This part closes the back of a 400 V rotary switch and keeps fingers off its last four terminals. Quantity: 100,000 a year. Measure from the shaft axis and the left half of the last deck's rear face; the right half lies 5 mm further forward.

- Deck: side walls 19.55 to 20.5 mm out and 20 mm high run 3.6 mm back from each half. Catches 7.2 mm wide, at (21.5, 2.5) and (-21.5, -2.5), hold 5 mm ahead of each half. Creepage from the springs inside: at least 6.3 mm.
- Terminals: 1.2 mm legs 11 mm out, to be held down. Screws at x = 16 and -6 mm, above and below, lean outward by 30°. Their wire pads are centred 15.5 mm above and below the axis, 4.9 mm ahead of each half. Their 5.6 mm heads may rise no more than 5.4 mm from the wire pad, and a screwdriver must reach them.
- End bush: 5.6 mm journal, turning, behind an 11 mm head that ends at 2.8 mm. A screw head turns with it, from 4.8 mm on.

Room is 50 x 50 mm.

The cover fills the deck's 5 mm step: it is 4.5 mm thick on the left and 9.5 mm on the right. Its flat back stays 0.3 mm clear of the turning screw head. The bush runs in a 5.9 mm bore through a 1.4 mm wall, with 0.3 mm left behind its head.

Four guards reach 5 mm forward over the terminal screws. Slanted grooves, 5.2 mm wide, lead the screwdriver in. Near each pad they widen to 6 mm for the first 5.4 mm, so a slackened head stops at the shoulder. Keys press the terminal legs down.

The deck's side walls enter grooves 3.7 mm deep. A path from a spring past such a wall must go in, but at the latches' open eyes the groove has no outer side, and the path is out as soon as it has rounded the wall's end. Keys keep the springs 2.0 mm ahead of each half, so it measures 2.0 + 3.6 along the wall + 0.9 round its end - 0.2 at its bevel = 6.3 mm: just enough, with nothing to spare.

Two side latches snap over the catches. Their eyes are open to the rear, so the mould can form them along its draw. Unfilled polyamide lets the latches flex, and the flame-retardant grade suits the live parts. Injection moulding makes it all in one piece.

CAD program (CadQuery, mm):

```python
"""Rear cover. Seen from the front, X runs to the right and Y up from the shaft axis.

Z runs forward; the left half of the deck's rear face lies at Z = 10, the right half at Z = 15.
"""

from math import cos, radians, sin, tan
import cadquery as cq

DRAFT, WALL, CORNER = 0.5, 1.2, 0.5
FIT = 0.05
PLAY = 0.2
RUN = 0.3
SIDES = (-1, 1)
DECKS = 3
HEAD_ROOM = 6
BLOCK_W = 44
BLOCK_H = 39
BLOCK_WALL = 1.6
PITCH = 10
COVER_T = 4.5
STEP, STEP_LEAN, CELL = PITCH / 2, 0.1, PITCH - WALL
COVER_BEVELS = [(4, 11), (15, BLOCK_H / 2)]
CHANNEL_X, LATCH_X, LATCH_Y, LATCH_W, LATCH_L, LATCH_T = 20.5, 21, 2.5, 12.2, 7, 1
EYE_W = 7.6
EYE_TO = 5
LAP_X, LAST_LAP, LEDGE_X = 19.55, 3.6, 18.4  # side walls lap into the next piece: over 6.3 mm of creepage from the springs
GUARD_W, GUARD_TOP, GUARD_L, GUARD_ROOT, GUARD_NOTCH, BARRIER_TOP = 10.4, 22.5, 5, 2.5, 3.2, 21
CAM_R = 8
BORE_R = CAM_R + 0.4
CAM_Z = (CELL + STEP) / 2
BUSH_HEAD = 4.7
BUSH_JOURNAL = 5.6
END_FLOAT = 0.3
BUSH_L = CAM_Z - PITCH / 2 + COVER_T + END_FLOAT
STRIP = 1.2
BEND_R = 1
LEG_X = 11
FOLLOWER_T = 3
CHAMBER_Y = 10
GUIDE_Y = 3.8
CLOSED_SPRING = dict(outer=4.4)
STAGGER, SLANT, PAD_Y, PAD_Z = 5, 30, 15.5, 4.9
STAGGERS = [(-1) ** k for k in range(DECKS)]
HEAD_STOP = 5.4
WINDOW_W, POCKET_Y, DRIVER_D = 8, 11.5, 5.2


def span(plane, x0, x1, y0, y1):
    """A rectangle between limits, on the workplane at hand."""
    return plane.moveTo((x0 + x1) / 2, (y0 + y1) / 2).rect(abs(x1 - x0), abs(y1 - y0))


def rounded(width, height, radius):
    return cq.Sketch().rect(width, height).vertices().fillet(radius)


def level(z):
    return cq.Workplane("XY", origin=(0, 0, z))


def ahead(side):
    return STEP if side > 0 else 0


def pad_plane(side, stagger):
    """The wire face of an upper terminal in the deck in front: Z along its screw, Y the way the wire leaves."""
    origin = (side * LEG_X + stagger * STAGGER, PAD_Y, PITCH + PAD_Z + ahead(side))
    return cq.Plane(origin, xDir=(-1, 0, 0), normal=(0, sin(radians(SLANT)), -cos(radians(SLANT))))


def lap_groove(side, height):
    return span(
        level(PITCH + ahead(side)),
        side * (LAP_X - 2 * FIT), side * (CHANNEL_X + FIT), -CHAMBER_Y - FIT, CHAMBER_Y + FIT,
    ).extrude(-height - 2 * FIT, taper=DRAFT)


def guard(stagger):
    """The finger guard that reaches forward over a terminal screw of the deck in front."""
    top = BLOCK_H / 2
    length = GUARD_L + 1
    lean = length * tan(radians(DRAFT))
    # a low shoulder on one side
    shoulder = span(level(0), 0, -stagger * (GUARD_W / 2 + WALL), 0, BARRIER_TOP - 0.3).extrude(length, taper=DRAFT)
    # the window widens away from the middle
    window = (
        level(length)
        .rect(WINDOW_W + 2 * lean, 2 * (BARRIER_TOP + lean))
        .extrude(-length, taper=DRAFT)
    )
    profile = (
        cq.Workplane("YZ", origin=(-GUARD_W, 0, 0))
        .polyline([
            (top - 0.6, -GUARD_ROOT), (GUARD_TOP + 0.1, -0.5), (GUARD_TOP + 0.1, GUARD_L - 0.7), (GUARD_TOP - 0.6, GUARD_L),
            (top + 0.15, GUARD_L), (top + 0.05, 0), (top - 0.6, 0),
        ])
        .close()
        .extrude(2 * GUARD_W)
    )
    # scoop in its lip
    scoop = (
        level(-GUARD_L)
        .circle(GUARD_NOTCH / 2)
        .extrude(2 * GUARD_L)
        .rotate((0, 0, 0), (1, 0, 0), 20)
        .translate((0, GUARD_TOP + 0.7, GUARD_L))
    )
    return (
        level(0)
        .placeSketch(rounded(GUARD_W, 2 * GUARD_TOP, 0.9))
        .extrude(length, taper=DRAFT)
        .union(shoulder)
        .cut(window)
        .mirror("XY", union=True)
        .intersect(profile)
        .cut(scoop)
    )


def lid(block, stagger, lap_height):
    """Adds what closes the deck in front: guards, screwdriver grooves, keys on terminals and springs, grooves for its laps, and two latches."""
    hood = guard(stagger)
    part = block
    for side in SIDES:
        face = PITCH + ahead(side)
        pad = pad_plane(side, stagger)

        # this key holds the terminal down on its sill
        below = (
            cq.Workplane(pad)
            .workplane(offset=FIT - STRIP - BEND_R)
            .rect(8 * PITCH, 8 * PITCH)
            .extrude(4 * PITCH)
        )
        key = (
            span(level(face), side * LEG_X - STRIP / 2, side * LEG_X + STRIP / 2, GUIDE_Y + WALL, POCKET_Y - PLAY)
            .extrude(CELL, taper=DRAFT)
            .intersect(below)
        )
        part = part.union(key.union(hood.translate((pad.origin.x, 0, face))).mirror("XZ", union=True))

        # the slackened screw stops here, and its clamp on the face beside it, still in the thread
        head = cq.Workplane(pad).circle(HEAD_ROOM / 2).extrude(HEAD_STOP)
        driver = cq.Workplane(pad).circle(DRIVER_D / 2).extrude(2 * PITCH)
        part = part.cut(driver.union(head).mirror("XZ", union=True))

        # this key shuts the spring's seat
        seat_key = span(
            level(face), side * LEDGE_X, side * (LAP_X - PLAY), -FOLLOWER_T / 2, FOLLOWER_T / 2
        ).extrude((CELL - CLOSED_SPRING["outer"]) / 2 - PLAY, taper=DRAFT)
        part = part.union(seat_key).cut(lap_groove(side, lap_height))

        latch = (
            cq.Workplane("YZ", origin=(side * LATCH_X, 0, 0))
            .moveTo(side * LATCH_Y, face + LATCH_L / 2 - 1)
            .rect(LATCH_W, LATCH_L + 2)
            .extrude(side * LATCH_T)
            .edges("|X")
            .fillet(0.6)
        )
        part = part.union(latch)
    return part


def coring(side, x0, x1, y0, rear):
    """A pocket from behind that stays under the screwdriver grooves."""
    pad = pad_plane(side, 0)
    under = (
        cq.Workplane(cq.Plane(pad.origin, xDir=(1, 0, 0), normal=-pad.yDir))
        .workplane(offset=HEAD_ROOM / 2 + WALL)
        .rect(8 * PITCH, 8 * PITCH)
        .extrude(4 * PITCH)
    )
    y1 = BLOCK_H / 2 - BLOCK_WALL
    barrel = level(PITCH + STEP).circle(BORE_R + WALL).extrude(-PITCH - STEP, taper=2 * DRAFT)
    return (
        cq.Workplane("XY", origin=(side * (x0 + x1) / 2, (y0 + y1) / 2, rear))
        .placeSketch(rounded(x1 - x0, y1 - y0, CORNER))
        .extrude(CELL + ahead(side) - rear, taper=DRAFT)
        .cut(barrel)
        .intersect(under)
        .mirror("XZ", union=True)
    )


rear = PITCH - COVER_T
step = (
    cq.Workplane("XZ", origin=(0, BLOCK_H, 0))
    .polyline([(-BLOCK_W, PITCH), (-STEP_LEAN, PITCH), (STEP_LEAN, PITCH + STEP), (-BLOCK_W, PITCH + STEP)])
    .close()
    .extrude(2 * BLOCK_H)
)
plain = (
    level(PITCH + STEP)
    .placeSketch(rounded(BLOCK_W, BLOCK_H, 0.5))
    .extrude(rear - PITCH - STEP, taper=DRAFT)
    .cut(step)
    .faces("<Z")
    .edges()
    .chamfer(0.4)
)
for low, high in COVER_BEVELS:  # the upper left edge falls back on both sides of a lug
    bevel = (
        cq.Workplane("XZ", origin=(0, low, 0))
        .polyline([(-BLOCK_W / 2, PITCH), (-BLOCK_W / 2, rear), (-LATCH_X, rear)])
        .close()
        .extrude(low - high)
    )
    plain = plain.cut(bevel)

cover = lid(plain, STAGGERS[-1], LAST_LAP)
for side in SIDES:
    cover = cover.cut(coring(side, 1.5, LEDGE_X, -1, rear))
    # its latches' eyes are open to the rear
    eye = span(
        cq.Workplane("YZ", origin=(side * CHANNEL_X, 0, 0)),
        side * LATCH_Y - EYE_W / 2, side * LATCH_Y + EYE_W / 2, rear, PITCH + ahead(side) + EYE_TO,
    ).extrude(side * 2)
    cover = cover.cut(eye)

# bearing for the end bush
bore, floor = (BUSH_JOURNAL + RUN) / 2, rear + BUSH_L - BUSH_HEAD - 2 * END_FLOAT
bearing = (
    cq.Workplane("XZ")
    .polyline([(0, rear), (bore, rear), (bore, floor), (BORE_R - 0.1, floor), (BORE_R, PITCH + STEP), (0, PITCH + STEP)])
    .close()
    .revolve(360, (0, 0, 0), (0, 1, 0))
)
cover = cover.cut(bearing)

result = cover
```
